Two hooks that lift pallets turn with this shaft, driven by a crank; 24 are needed a year, and one design must serve both sides of the machine. Along the axis from the machine's middle, ball bearings of 20 mm bore and 12 mm width have their inward faces at −368.25 and +367 mm, hook hubs of 20 mm bore and 30 mm length are centred at −403 and +433, held off the bearings by sleeves of 7.75 and 39 mm, a crank hub of 25 mm bore and 40 mm length at +284, and a similar lever hub at −191 on one side of the machine or +191 on the other. All hubs have keyways at one angle, 6 mm wide at the hooks and 8 mm elsewhere, and the crank brings in 106 N m for one or both hooks, in dust, and a jam adds 2.6 kN sideways at the lever, 224 mm from the middle. A link joins the lever to the shaft on the other side, so a jam can also bring in that shaft's 106 N m.

Bright 304 bar of 25 mm fits the crank and lever hubs as bought, so only the ends are turned. Shoulders 735.25 mm apart locate the bearings. Their seats measure 20.01 mm and the journals outside them 19.96 mm, so a bearing slides freely until it reaches its seat.

Five keyways are milled in one set-up, which lines up hooks and crank. Two of them are for the lever; each shaft uses one, and so both sides take the same piece.

The ends stop 1 mm inside the hubs' outer faces. A screw in the M8 end thread can then clamp the hub instead of bottoming on the shaft. Half the torque gives 16 × 53,000 / (π × 20³) = 34 MPa in the journals, or 67 MPa with one hook working, before the keyways' notch effect. If one hook jams, both cranks' 212 N m can meet in its journal and give 135 MPa, over the 120 MPa or so at which annealed 304 yields in shear. A jam gives the bar 2,600 × 162 × 0.8 / 1,534 = 220 MPa at the lever hub's edge from the link alone, already over annealed 304's yield. The bar must therefore be ordered cold-drawn, +C700 to EN 10088-3, which yields at 350 MPa, or about 200 MPa in shear. The crank's push and the keyways add to these stresses, so after a jam the shaft must still be checked for straightness, and for twist between its two hooks.

The part in OpenSCAD (millimetres):

```openscad
// Hook shaft.

$fn = 96;

eps = 0.01;

EDGE = 0.5;  // lead-in and edge break of turned pieces
FRAME_Y = 380;
KEY_GRIP = 0.03;
SHAFT_D = 25;
JOURNAL_D = 20;
RUNNING_PLAY = 0.04;
BEARING_W = 12;
SUPPORT_T = 2.5;
HOUSING_FLANGE_T = 6;
CLIP_GROOVE_W = 1.85;
BORE_GROOVE_AT = 2.65;
SEAT_DEPTH = BORE_GROOVE_AT + CLIP_GROOVE_W + SUPPORT_T + BEARING_W;
MOUTH_Y = FRAME_Y + HOUSING_FLANGE_T;
FIXED_Y = MOUTH_Y - SEAT_DEPTH;
FLOATING_Y = FIXED_Y + SUPPORT_T / 2;
HUB_L = 30;
NEAR_HUB_Y = MOUTH_Y + 2;
FAR_HUB_Y = NEAR_HUB_Y + HUB_L;
SHAFT_ENDS = [-(NEAR_HUB_Y + HUB_L - 1), FAR_HUB_Y + HUB_L - 1];
END_THREAD_D = 8;
END_THREAD_PITCH = 1.25;
END_THREAD = 19;

// DIN 6885 A: [w, h, l, floor]; floor of the keyways, from the axis
HUB_KEY = [6, 6, 25, 6.5];
CRANK_KEY = [8, 7, 32, 8.5];
CRANK_Y = 270;
CRANK_T = 12;
CRANK_HUB_L = 40;
LINK_Y = -224;
ROD_END_BALL_W = 16;  // DIN ISO 12240-4 K
LINK_SPACER_T = 5;
LINK_HUB_Y = -LINK_Y - ROD_END_BALL_W / 2 - LINK_SPACER_T;

// the shaft has a keyway for the link's lever on each side of its middle, and serves either side of the machine
SHAFT_KEYWAYS = [
    [HUB_KEY, -NEAR_HUB_Y - HUB_L / 2],
    [CRANK_KEY, -(LINK_HUB_Y - CRANK_HUB_L / 2)],
    [CRANK_KEY, LINK_HUB_Y - CRANK_HUB_L / 2],
    [CRANK_KEY, CRANK_Y - CRANK_T / 2 + CRANK_HUB_L / 2],
    [HUB_KEY, FAR_HUB_Y + HUB_L / 2],
];

// A tapped blind hole, going up from the origin.
module tapped(d, pitch, thread) {
    core = d - pitch;
    depth = thread + 3 * pitch;
    rotate_extrude()
        polygon([
            [0, -eps], [d / 2, -eps], [d / 2, thread],
            [core / 2, thread], [core / 2, depth], [0, depth + 0.3 * core],
        ]);
}

module keyway(key) {
    w = key[0] - KEY_GRIP;
    translate([key[3], 0, 0])
        rotate([90, 0, 90])
            linear_extrude(key[1])
                hull()
                    for (a = [-1, 1])
                        translate([0, a * (key[2] - w) / 2])
                            circle(d = w);
}

function reversed(list) = [for (i = [len(list) - 1 : -1 : 0]) list[i]];

// The half section of a turned piece, from [diameter, z] corners.
module section(points) {
    polygon([for (p = points) [p[0] / 2, p[1]]]);
}

// One end of a shaft, from its tip: a sliding length, then the bearing's seat, then the shoulder.
function journal_corners(shoulder, end) =
    let (way = sign(end), slide = JOURNAL_D - RUNNING_PLAY, fit = JOURNAL_D + 0.01)
    [
        [slide - 2, end], [slide, end - way],
        [slide, shoulder + way * (BEARING_W + 1)], [fit, shoulder + way * BEARING_W],
        [fit, shoulder], [SHAFT_D - 2 * EDGE, shoulder], [SHAFT_D, shoulder - way * EDGE],
    ];

module shaft_section() {
    low = journal_corners(-FLOATING_Y, SHAFT_ENDS[0]);
    high = journal_corners(FIXED_Y, SHAFT_ENDS[1]);
    section(concat([[0, SHAFT_ENDS[0]]], low, reversed(high), [[0, SHAFT_ENDS[1]]]));
}

difference() {
    rotate_extrude() shaft_section();
    for (k = SHAFT_KEYWAYS)
        translate([0, 0, k[1]]) keyway(k[0]);
    for (z = SHAFT_ENDS)
        translate([0, 0, z])
            rotate([z > 0 ? 180 : 0, 0, 0])
                tapped(END_THREAD_D, END_THREAD_PITCH, END_THREAD);
}
```
